The operator of a table machine needs screen, controller and buttons in one housing, set into the guard at eye level.

- The opening is 640 mm wide and 355 mm high, between 40 mm deep slotted rails. Their slots lie 20 mm behind the outer face.
- Positions are from the middle of the front, as the operator sees it. Touch screen: cut-out 192 x 138 mm at (-60, 10), 34 mm deep. Temperature controller: 45 mm square at (130, 55), 62 mm deep. Emergency stop at (230, -70) and buttons at (110, -40), (160, -40) and (230, 55): 22.3 mm holes, 42 mm deep.
- A cable loom, 19 mm thick, comes up from below at x = 285, 59 mm behind the front. A lamp's cable leaves upward at x = 255, 64 mm behind.
- The wiring must be reachable from behind.
- The units weigh about 1 kg. Gloved hands touch the front all day, and it is wiped clean.
- 12 a year.

Gloved hands and wiping ask for bare stainless, so the box is 1 mm 304, laser-cut with every opening and then bent. There is no paint to wear and no tool to pay for.

It is a tray 638 mm wide and 354 mm high, with the front as its floor. The upper and lower walls lie against the rails, and two 6.6 mm holes in each, 20 mm behind the front, face the slots. So no screw shows outside. A bent box easily comes out a few tenths of a millimetre over, and at the full 355 mm of its opening it would then not go in. So it is 1 mm lower, and the screws draw the walls out to the rails, 0.5 mm each.

The controller sets the depth. It reaches 62 mm in, and 79 mm leaves 17 mm behind it for wires.

The back stays open for wiring. The upper and lower walls end in 16 mm return flanges, which stiffen them and carry four 5.4 mm holes for press-in nuts; a flat cover screws on there. The holes are 334 mm apart in height, and come to the cover's 335 mm when the walls are drawn out. These flanges must be bent before the walls. The loom enters through a 24 mm hole below, and the lamp's cable leaves through a 10 mm hole above.

The model, in OpenSCAD:

```openscad
// Control box. Its front lies face down on z = 0, with the origin in its middle; y is up, and x runs to the operator's left, against the brief's x.

$fn = 96;
eps = 0.01;

CLEAR_6 = 6.6;  // ISO 273 clearance hole
P = 40;
DEPTH = 1400;
DECK = 650;
SKIN = 1;
SIDE_L = DEPTH - 2 * P;
LOOM_WAY = [1141, 1325];
LEDGE_HOLE = 10;
LOOM_HOLE = 24;
SIDE_OPENING = (SIDE_L - P) / 2;
GUARD_H = 1200;
GUARD_W = 1200;
ROOF = DECK + GUARD_H;
TRANSOM_Z = 1435;
STUB_L = ROOF - P - TRANSOM_Z - P / 2;
BOX_W = SIDE_OPENING - 2;
BOX_D = 79;
BOX_RETURN = 16;
BOX_SCREW_IN = 40;
BOX_H = STUB_L - 1;  // room for the bends' tolerance; the screws draw the walls out to the rails, and the cover's nuts with them
BOX_FIXINGS = [-200, 200];
BOX_WAY = LOOM_WAY;
SCREEN_AT = [-60, 10];
SCREEN_CUT = [192, 138];
CONTROLLER_AT = [130, 55];
CONTROLLER_CUT = 45;
STOP_AT = [230, -70];
PANEL_BUTTONS = [[110, -40], [160, -40], [230, 55]];
BUTTON_HOLE = 22.3;
TOWER_WAY = [1136, 1295];

function about(size) = [-size / 2, size / 2];

BOX_COVER_SCREWS = [for (x = about(BOX_W - 2 * BOX_SCREW_IN), y = about(BOX_H - BOX_RETURN - 4)) [x, y]];
BOX_Y = DEPTH - P - SIDE_OPENING / 2;

t = SKIN;
half = BOX_H / 2;

// A rectangle with round corners, from one height to another.
module slab(length, width, radius, zs, at = [0, 0])
    translate([at[0], at[1], zs[0]])
        linear_extrude(zs[1] - zs[0])
            offset(r = radius)
                square([length - 2 * radius, width - 2 * radius], center = true);

// Holes that enter at points, on a face whose outward normal is z turned by turn.
module holes(d, depth, turn, points)
    for (p = points)
        translate(p) rotate(turn) translate([0, 0, -depth - eps])
            cylinder(d = d, h = depth + 2 * eps);

// The section of a closed sheet that stands on y = 0, with square bends of inner radius t.
module fold(width, height, t) {
    module core()
        translate([-width / 2 + 2 * t, 2 * t])
            square([width - 4 * t, height - 4 * t]);

    difference() {
        offset(r = 2 * t) core();
        offset(r = t) core();
    }
}

// The front sheet with its left and right walls.
module side_walls()
    rotate([90, 0, 0])
        linear_extrude(BOX_H - 4 * t, center = true)
            intersection() {
                fold(BOX_W, BOX_D + 4 * t, t);
                translate([-BOX_W / 2 - 1, -1]) square([BOX_W + 2, BOX_D + 1]);
            }

// The front sheet with its lower and upper walls, and their returns.
module return_walls()
    rotate([90, 0, 90])
        linear_extrude(BOX_W - 4 * t, center = true)
            difference() {
                fold(BOX_H, BOX_D, t);
                translate([-half + BOX_RETURN, BOX_D / 2])
                    square([BOX_H - 2 * BOX_RETURN, BOX_D]);
            }

difference() {
    union() {
        side_walls();
        return_walls();
    }
    for (s = [-1, 1])
        holes(CLEAR_6, t, [-90 * s, 0, 0], [for (x = BOX_FIXINGS) [x, s * half, P / 2]]);
    holes(5.4, t, [0, 0, 0], [for (p = BOX_COVER_SCREWS) [p[0], p[1], BOX_D]]);
    holes(LOOM_HOLE, t, [90, 0, 0], [[BOX_Y - BOX_WAY[1], -half, GUARD_W - BOX_WAY[0]]]);
    holes(LEDGE_HOLE, t, [-90, 0, 0], [[BOX_Y - TOWER_WAY[1], half, GUARD_W - TOWER_WAY[0]]]);
    slab(SCREEN_CUT[0], SCREEN_CUT[1], 1, [-eps, t + eps], [-SCREEN_AT[0], SCREEN_AT[1]]);
    slab(CONTROLLER_CUT, CONTROLLER_CUT, 0.5, [-eps, t + eps], [-CONTROLLER_AT[0], CONTROLLER_AT[1]]);
    holes(BUTTON_HOLE, t, [180, 0, 0], [for (p = concat([STOP_AT], PANEL_BUTTONS)) [-p[0], p[1], 0]]);
}
```
